Under the sheet-steel deck of a hand-pushed cart for a heavy robot, two cross-members a year are needed, each joining a pair of casters to the deck. The deck's underside is 193 mm above the ground and 646 mm wide between its skirts; the caster plates, 82 × 102 mm, have their tops at 143 mm, are centred 262 mm each side of the middle, and take four M8 screws from below on a 60 × 80 mm pattern. Allow 1.2 kN at mid-span, and the twist of casters that swivel.

The gap between casters and deck is 50 mm, and the member fills it. I fold a channel from 4 mm mild steel, open side up. Once it is welded to the deck, the two make a closed box that resists the casters' twist, without the cost of a heavy tube.

It is 110 mm wide outside. The caster plate gets full support, and the inside stays flat for 46 mm each side of the middle, enough for weld nuts on the 60 mm pattern. Those nuts go in before the deck closes the channel, so the casters can later be changed from below. All eight holes are 10.6 mm, to suit the nuts. A 9 mm hole would pass the screws but not the nuts: an M8 hexagon weld nut to DIN 929 has a 10.5 mm centring collar, 1.5 mm too big to enter.

At 636 mm long it leaves 5 mm to each skirt. Even without the deck's help, mid-span bending is 1,200 × 524 / 4 = 157 N m, or 157,000 / 5,200 mm³ = 30 MPa.

The part in FreeCAD (millimetres):

```python
"""Bolster. z = 0 is its underside, on the caster plates, 143 mm above the ground; its length runs along y, from the middle."""

import FreeCAD as App
import Part
from FreeCAD import Vector

BOLSTER_W = 110
BOLSTER_H = 50
BOLSTER_L = 636
BOLSTER_T = 4
CASTER_Y = 262
CASTER_HOLES = (30, 40)


def channel(width, height, length, t, radius):
    """A channel of bent sheet along y, open at the top; radius is the inner one."""
    x, y = width / 2, -length / 2
    points = [(-x, 0), (x, 0), (x, height), (x - t, height), (x - t, t), (-x + t, t), (-x + t, height), (-x, height)]
    section = Part.makePolygon([Vector(px, y, pz) for px, pz in points + points[:1]])
    shape = Part.Face(section).extrude(Vector(0, length, 0))
    for z, r in ((0, radius + t), (t, radius)):
        bends = [e for e in shape.Edges if abs(e.Length - length) < 1e-4 and abs(e.CenterOfMass.z - z) < 1e-4]
        shape = shape.makeFillet(r, bends)
    return shape


CASTER_SCREWS = [(i * CASTER_HOLES[0], side * CASTER_Y + j * CASTER_HOLES[1]) for side in (-1, 1) for i in (-1, 1) for j in (-1, 1)]

part = channel(BOLSTER_W, BOLSTER_H, BOLSTER_L, BOLSTER_T, BOLSTER_T + 1)
# takes the 10.5 collar of an M8 weld nut
holes = [Part.makeCylinder(5.3, BOLSTER_T + 2, Vector(x, y, -1)) for x, y in CASTER_SCREWS]

result = part.cut(holes)
Part.show(result)
```
